A toy satellite carries a dish antenna with a central probe at its front end. Measured back from the dish's rear face, its stem passes a 5 mm ring with a 4.15 mm bore, narrowing by 0.6 degrees a side, then a 2.2 mm collar with a 4.2 mm hole, and enters a socket 4 mm across and 3 mm deep, which also narrows by 0.6 degrees a side. The dish must hold ring and collar in place as well as itself, and a child pushes it in with no more than 50 N. Forward of the rear face there is 30 mm of room. It sees only its own weight and handling, indoors, in a run of 100,000 a year.

One piece does three jobs here: antenna, probe and the pin that strings ring and collar together. That saves a separate fastener.

The stem is 10 mm long: 7.2 mm to pass ring and collar, and 2.8 mm in the socket. Four crush ribs run along it from the dish's back, and grip all 5 mm of the ring's bore as well as the socket. In the socket they stand at full height for 1.8 mm and take about 11 N. The ring then takes 11 × 5 / 1.8 = 31 N, so the dish goes home with at most some 42 N, under the 50 N. On the way, the ring's far end, 4.05 mm across, presses the socket's ribs down from as much as 4.1 mm. They keep about two thirds of their overlap, or some 7 N, for a dish that weighs about 2 g.

The stem's core tapers by 0.6 degrees a side so that it leaves the mould. The ribs run on at the same taper up to the dish's back. Ribs for the socket alone would start 6.9 mm behind the dish with a step 0.1 mm high that faces it, where the mould would catch and shear them. At the collar's 4.2 mm hole the ribs are 4.15 mm across and still pass it.

The dish is 32 mm across and 6.4 mm deep, with a rim 0.9 mm thick. Its back is flat out to 6 mm radius, to bear squarely on the ring. The probe rises from two steps in the middle and ends 18 mm forward of the rear face.

The shape is round about one axis and its ribs run through, so the ABS moulding opens along it and parts at the rim.

The model, in CadQuery:

```python
"""Satellite dish."""

import math
import cadquery as cq

PEG_DRAFT = 0.6  # degrees a side, on the stem
CLEAR = 0.1  # a peg's tapered core is this much thinner than its socket, so that within the moulds' scatter only its ribs grip
CRUSH, RIB = 0.1, 0.3  # crush ribs stand this much over their bore, and four take about 11 N to push home; half their width at the root
GAP = 0.1  # between faces that pass each other
LEAD = 0.3  # lead-in chamfers
SPIGOT_D = 4.0
COLLAR_L = 2.2
FRONT_BAND_L = 5
DISH_R = 16
DISH_DEEP = 6.4
PROBE_L = 18
SPIGOT_L = 2.8


def narrowing(length):
    return length * math.tan(math.radians(PEG_DRAFT))


def corner(x, y):
    return cq.selectors.NearestToPointSelector((x, y, 0))


stem = FRONT_BAND_L + COLLAR_L
sunk = stem + 0.3  # the stem's root is sunk into the dish

# dish and probe, as corners (radius, height)
profile = (
    cq.Sketch()
    .polygon([
        (0, 0), (6, 0), (12, 2), (DISH_R, DISH_DEEP - 1.2), (DISH_R, DISH_DEEP),
        (DISH_R - 0.9, DISH_DEEP), (11.5, 3.2), (5.2, 1.3), (5, 2.8), (2.6, 2.8),
        (2.5, 3.7), (1.45, 3.7), (1.28, PROBE_L), (0, PROBE_L), (0, 0),
    ])
    .vertices(corner(12, 2)).fillet(16).reset()
    .vertices(corner(11.5, 3.2)).fillet(15).reset()
    .vertices(corner(5, 2.8)).fillet(0.3).reset()
    .vertices(corner(2.5, 3.7)).fillet(0.3).reset()
    .vertices(corner(1.28, PROBE_L)).fillet(0.3).reset()
)
dish = (
    cq.Workplane("XZ")
    .placeSketch(profile)
    .revolve(360, (0, 0, 0), (0, 1, 0))
    .faces(">Z").workplane(origin=(0, 0, PROBE_L))
    .hole(1.1, 0.3)
)

# a pin with a lead-in
core = (SPIGOT_D - CLEAR) / 2
tip = core - narrowing(SPIGOT_L - LEAD)
spigot = (
    cq.Workplane("XZ", origin=(0, 0, -stem))
    .polyline([
        (0, sunk),
        (core + narrowing(sunk), sunk),
        (tip, LEAD - SPIGOT_L),
        (tip - LEAD, -SPIGOT_L),
        (0, -SPIGOT_L),
    ])
    .close()
    .revolve(360, (0, 0, 0), (0, 1, 0))
)
result = dish.union(spigot)

# V-ribs ramp down toward the tip, and are crushed to whatever size the bore has
# they run up to the dish, so that no step holds in the mould, and grip the front band too
length = SPIGOT_L - LEAD - GAP
crest, ramp = (SPIGOT_D + CRUSH) / 2, min(0.6, length / 3)
stations = [
    (-sunk, crest + narrowing(sunk)),
    (length - ramp, crest - narrowing(length - ramp)),
    (length, crest - narrowing(length) - CRUSH),
]
sections = [
    cq.Wire.makePolygon(
        [cq.Vector(r - RIB, -RIB, -stem - z), cq.Vector(r, 0, -stem - z), cq.Vector(r - RIB, RIB, -stem - z)],
        close=True,
    )
    for z, r in stations
]
rib = cq.Workplane(obj=cq.Solid.makeLoft(sections, True))
for k in range(4):
    result = result.union(rib.rotate((0, 0, 0), (0, 0, 1), 90 * k))
```
